- Floor of a 34 kg refrigerated benchtop centrifuge; 2,000 a year. Drips may reach it.
- Datum: rotor's axis, x right, y rearward (given as x/y, mm). Underside 10 above the bench.
- M4 screws that end in it: feet ±120/−113, 342; front cover −143, 0, 143/−146; motor hatch ±45/±58; condenser −128, −104/195, 377; brake resistor 68.5, 105.5/−19, 39.
- M5 screws that end in it: compressor 15.2, 116.8/199.5, 364.5.
- M4 screws that pass up through it: chassis ±120/−45, 110; case ±145/−55, 160, 370.
- Two circuit boards on M3 posts, 116 x 78 apart, centred at ±64/−111.
- M4 earth studs: 68, 95/110.
- Rear panel: inner face at y 395, M4 screws at x −110, 0, 110, 23 above the bench.
- The motor's Ø120 flange passes down on the axis, a Ø9.5 hose at −70/0.
- Room: x ±153.5, y −158 to 395.

This floor locates nearly everything in a 34 kg machine, so I make it from one sheet, in which a single laser program cuts every hole. It is 2 mm galvanised steel, 304 mm wide and 551 mm long, bent once; the zinc stands the drips. Shared evenly, each foot carries 34 x 9.81 / 4 = 83 N.

A thread cut in 2 mm would give M4 only 2 / 0.7 = 2.9 turns. Screws that end in the floor therefore get pressed-in nuts, in holes of Ø5.4 for M4 and Ø6.4 for M5. Those that pass through to chassis and case have plain Ø4.5 holes.

The rear edge turns up to 21 mm to take the rear panel's screws. Its nut holes begin 6 mm above the bend, so bending does not pull them oval. The Ø123 opening leaves 1.5 mm round the motor's flange, and a Ø10 hole passes the hose.

CAD program (build123d, mm):

```python
"""Base."""

from build123d import *

HALF = 155
SEAM = -158
PLATE = 2
FOOT_H, FLOOR = 10, 12
FEET = [(s * 120, y) for y in (-113, 342) for s in (-1, 1)]
HOUSING_SCREWS = [(s * 145, y) for y in (-55, 160, 370) for s in (-1, 1)]
PANEL_Y = 395
PANEL_SCREWS = [(x, 23) for x in (-110, 0, 110)]
FASCIA_SCREWS = [(x, -146) for x in (-143, 0, 143)]
CHEEK_SCREWS = [(s * 120, y) for y in (-45, 110) for s in (-1, 1)]
CLINCH = {4: (5.4, 7.9), 5: (6.4, 8.7)}  # clinch nuts by thread: hole, body
DRAIN = (-70, 0)
FLANGE_R = 60
HATCH_SCREWS = [(s * 45, t * 58) for s in (-1, 1) for t in (-1, 1)]
COMPRESSOR = (66, 282)
COMPRESSOR_FEET = [(s * 50.8, t * 82.5) for s in (-1, 1) for t in (-1, 1)]
CONDENSER = (-116, 286)
CONDENSER_FEET = [(s * 12, t * 91) for s in (-1, 1) for t in (-1, 1)]
POWER, DRIVE = (Pos(s * 64, -111, FOOT_H + 10) for s in (-1, 1))
BOARD_SCREWS = [(s * 58, t * 39) for s in (-1, 1) for t in (-1, 1)]
STANDOFFS = [(board.position.X + x, board.position.Y + y) for board in (POWER, DRIVE) for x, y in BOARD_SCREWS]
RESISTOR = (87, 10)
RESISTOR_SCREWS = [(s * 18.5, t * 29) for s in (-1, 1) for t in (-1, 1)]
BASE_EARTHS = [(95, 110), (68, 110)]


def outline(points):
    """A face through the points; a third number rounds that corner."""
    face = Face(Wire.make_polygon([p[:2] for p in points]))
    for p in points:
        if len(p) > 2:
            face = face.fillet_2d(p[2], [face.vertices().sort_by_distance(p[:2])[0]])
    return face if face.normal_at().Z > 0 else -face


def beside(points, t):
    """The line that lies t to the left of another (to its right, if t is negative)."""
    ways = [(Vector(b[:2]) - Vector(a[:2])).normalized() for a, b in zip(points, points[1:])]
    other = []
    for p, u, v in zip(points, ways[:1] + ways, ways + ways[-1:]):
        q = Vector(p[:2]) + Vector(-u.Y - v.Y, u.X + v.X) * t / (1 + u.dot(v))
        other.append((q.X, q.Y, *[r - t if u.cross(v).Z > 0 else r + t for r in p[2:]]))
    return other


def band(points, t):
    """The section of a sheet along a line."""
    return outline(points + beside(points, t)[::-1])


def holes(plane, points, d, depth, taper=0):
    """Round holes from the plane, against its normal."""
    with BuildSketch(plane) as s, Locations(*points):
        Circle(d / 2)
    extrude(s.sketch, -depth, taper=taper, mode=Mode.SUBTRACT)


def shifted(points, by):
    return [(x + by[0], y + by[1]) for x, y in points]


def level(z):
    return Plane.XY.offset(z)


def across(y):
    """The plane at y that looks to the front; its own x and y are x and z."""
    return Plane.XZ.offset(-y)


with BuildPart() as p:
    extrude(Plane.YZ * band([(SEAM + 2, FOOT_H), (PANEL_Y, FOOT_H, 2 * PLATE), (PANEL_Y, 31)], PLATE), HALF - 3, both=True)
    top = level(FLOOR)
    holes(top, shifted(COMPRESSOR_FEET, COMPRESSOR), CLINCH[5][0], PLATE)
    holes(top, FEET + HATCH_SCREWS + FASCIA_SCREWS + shifted(CONDENSER_FEET, CONDENSER) + shifted(RESISTOR_SCREWS, RESISTOR), CLINCH[4][0], PLATE)
    holes(top, BASE_EARTHS, 4, PLATE)
    holes(top, CHEEK_SCREWS + HOUSING_SCREWS, 4.5, PLATE)
    holes(top, [(0, 0)], 2 * FLANGE_R + 3, PLATE)
    holes(top, STANDOFFS, 4.2, PLATE)
    holes(top, [DRAIN], 10, PLATE)
    holes(across(PANEL_Y - PLATE), PANEL_SCREWS, CLINCH[4][0], PLATE)

result = p.part
```
